The motor and gearbox of a robot track hang inside its covers, while the carriage runs outside them. This part joins the two through a slot.

- Outer neighbour: the carriage's upright side plate, which takes six M12 screws in a row at a pitch of 30. In the same row, 124 either side of the middle, sit a 12 mm pivot dowel and an eccentric spigot of 11.92 that tilts the part to set the gear mesh.
- Inner neighbour: the gearbox's mounting plate, 240 wide, 293 from the side plate and parallel to it.
- Slot: from 336 to 398 above the floor. The holder of its brushes hangs from the upper edge down to 391. The screw rows lie at 361.
- The rack pushes on the pinion's teeth along the bed with up to 5,650 N, 185 below the screw rows.
- A cable duct is held against one long side, and a sheet that lifts the slot's brushes on top.
- 60 a year.

Stiffness decides here. The force on the teeth acts 185 mm below the arm's middle and twists it with 5,650 N x 0.185 m = 1,050 N m. In a bar of 280 x 40, 293 long, that moves the teeth about 0.13 mm. Half the thickness would give nearly eight times as much.

The 40 mm passes the 62 mm slot with 5 clear below and 10 above, up to the brush holder. The 2 mm sheet on top leaves 8 of these. The 280 leaves room for dowel and eccentric 248 apart.

It is sawn from wide S235 flat bar. Only the two ends are milled, each while the arm stands on the other. That makes them parallel, and so keeps the pinion square to its rack.

The outer end has six M12 threads 25 deep and two holes reamed to 11.97: the dowel is pressed into one, and the spigot turns in the other with 0.05 of play. The inner end has four M12 and two 10 mm dowel holes. Three M8 threads in one side take the duct, and three M5 on top the brush lifter. Blackening protects it without upsetting the fits.

The part in CadQuery (millimetres):

```python
"""Drive arm. Reaches in through the slot. Its two ends are milled parallel: one is screwed to the side plate, and the other carries the gearbox plate.
x counts across the track from its middle, y along it from the arm's middle, and z up from the arm's underside, which lies 341 above the floor."""

import cadquery as cq

PITCH = {2.5: 0.45, 3: 0.5, 4: 0.7, 5: 0.8, 6: 1, 8: 1.25, 10: 1.5, 12: 1.75, 16: 2}
DOWEL_FIT = 0.03  # m6 dowels: the piece that keeps them is reamed so much under, the piece that comes off so much over
CAR_W = 836
SKIN_T = 2
SIDE_T = 25
SIDE_OUT = CAR_W / 2 - SKIN_T
SIDE_IN = SIDE_OUT - SIDE_T
ARM_T = 40
ARM_W = 280
ARM_SCREWS = (-75, -45, -15, 15, 45, 75)
ARM_PIN = 12
PIVOT_Y = 124
ECCENTRIC_Y = -124
GEAR_X = -70
MOUNT_T = 28
ARM_END = GEAR_X - MOUNT_T
MOUNT_SCREWS = (-102, -34, 34, 102)
MOUNT_PINS = (-68, 68)
PASS_SCREWS = (-350, -240, -130)
PLOUGH_SCREWS = [(-252, y) for y in (-120, 0, 120)]
RIGHT = cq.Workplane(cq.Plane(origin=(ARM_END, 0, ARM_T / 2), xDir=(0, 1, 0), normal=(1, 0, 0)))
LEFT = cq.Workplane(cq.Plane(origin=(-SIDE_IN, 0, ARM_T / 2), xDir=(0, 1, 0), normal=(-1, 0, 0)))
AWAY = cq.Workplane(cq.Plane(origin=(0, ARM_W / 2, ARM_T / 2), xDir=(1, 0, 0), normal=(0, 1, 0)))
TOP = cq.Workplane("XY", origin=(0, 0, ARM_T))


def tapped(places, d, depth):
    """A blind thread at each current place, drilled three pitches deeper."""
    return places.cboreHole(round(d - PITCH[d], 1), d, depth, depth + 3 * PITCH[d])


arm = cq.Workplane("XY", origin=(-SIDE_IN, 0, 0)).box(SIDE_IN + ARM_END, ARM_W, ARM_T, centered=(False, True, False))
arm = tapped(arm.copyWorkplane(LEFT).pushPoints([(y, 0) for y in ARM_SCREWS]), 12, 25)
arm = tapped(arm.copyWorkplane(RIGHT).pushPoints([(y, 0) for y in MOUNT_SCREWS]), 12, 25)
arm = (
    arm.copyWorkplane(LEFT)
    .pushPoints([(y, 0) for y in (ECCENTRIC_Y, PIVOT_Y)])
    .cboreHole(ARM_PIN - 0.2, ARM_PIN - DOWEL_FIT, 22, 24)
    .copyWorkplane(RIGHT)
    .pushPoints([(y, 0) for y in MOUNT_PINS])
    .cboreHole(9.8, 10 - DOWEL_FIT, 22, 24)
)
arm = tapped(arm.copyWorkplane(AWAY).pushPoints([(x, 0) for x in PASS_SCREWS]), 8, 15)
arm = tapped(arm.copyWorkplane(TOP).pushPoints(PLOUGH_SCREWS), 5, 10)

result = arm
```
